In a landing gear retract one pin does two jobs: it is the nut on the drive screw, and it locks the leg. Zero is the screw's axis; the pin lies square across it.

The screw is steel, M4 × 0.7, greased. A fork 19.6 mm wide with a 6.0 mm slot straddles the pin, and a 5 mm slit in the fork's middle passes the screw. The pin must stay centred in that slit. Outside the fork, two aluminium plates lie from 10 to 13 mm each side, with slots that narrow to 6.1 mm. There is 1 mm of room outside the plates.

With the leg locked, the fork pushes the pin against both plates with 1.1 kN in all. At the end of each stroke, the screw presses it on the slots' ends with up to 350 N. 1,000 a year, dusty.

The thread decides the material: phosphor bronze runs well on a greased steel screw. The journals are turned, the flats and thread are milled, and the outside is nickel-plated where it slides on aluminium.

The journals are 5.95 mm, which leaves 0.05 mm in the fork. The pin is 26 mm long, flush with the plates, so it uses their full thickness. Fork and plates almost touch, and between them the 1.1 kN shears the pin with only 1,100 / (2 × 27.8 mm²) = 20 MPa. Bending is the greater stress: if the fork bears evenly from 2.5 to 9.8 mm each side, 550 N × (11.5 − 6.15) mm = 2.9 N m, and over 20.7 mm³ that gives 140 MPa in the journals. A pin that bows bears more toward the plates, which lowers this. The bending is to be tested, with the screw tight.

The M4 hole weakens the middle, so a 7.5 mm collar thickens it. The collar is 4.7 mm wide and also centres the pin in the 5 mm slit. Flats 6.4 mm apart give nine turns of thread. At the end stop, 175 N × 11.5 mm over about 10.7 mm³ gives 190 MPa beside the thread. The screw stays tight in the lock, so the fork's bending comes on top: it pushes at 47.5° to the screw and adds up to 220 MPa there, 410 MPa in all. Soft bronze would yield, so the bar must be hard-drawn. Even that yields at roughly 400 to 450 MPa, which leaves almost nothing to spare, so the bending test must show that the pin stays straight. Each end has a shallow dimple.

CAD program (build123d, mm):

```python
"""Cross pin. The screw's nut: it lies along x, and the screw passes along z."""

from build123d import *

PLATE_T = 3
PLATE_GAP = 20
PIN_D = 6
RUNNING_PLAY = 0.05
M4 = dict(d=4, pitch=0.7, head=8, rim=0.3, torx=3.95, hole=4.2)
LEAD_IN = 0.3
PIN_L = PLATE_GAP + 2 * PLATE_T
PIN_COLLAR_D, PIN_COLLAR_W, PIN_FLATS = 7.5, 4.7, 6.4
PIN_DIMPLE_D, PIN_DIMPLE = 2.5, 0.1
BELOW = (Align.CENTER, Align.CENTER, Align.MAX)

with BuildPart() as pin:
    Cylinder((PIN_D - RUNNING_PLAY) / 2, PIN_L, rotation=(0, 90, 0))
    chamfer(pin.edges().filter_by(GeomType.CIRCLE), LEAD_IN)
    Cylinder(PIN_COLLAR_D / 2, PIN_COLLAR_W, rotation=(0, 90, 0))  # centres it in the fork's slit
    Box(PIN_L, PIN_COLLAR_D, PIN_FLATS, mode=Mode.INTERSECT)
    Hole(M4["d"] / 2)
    with Locations(Plane.YZ.offset(PIN_L / 2), Plane.ZY.offset(PIN_L / 2)):
        Cylinder(PIN_DIMPLE_D / 2, PIN_DIMPLE, align=BELOW, mode=Mode.SUBTRACT)

result = pin.part
```
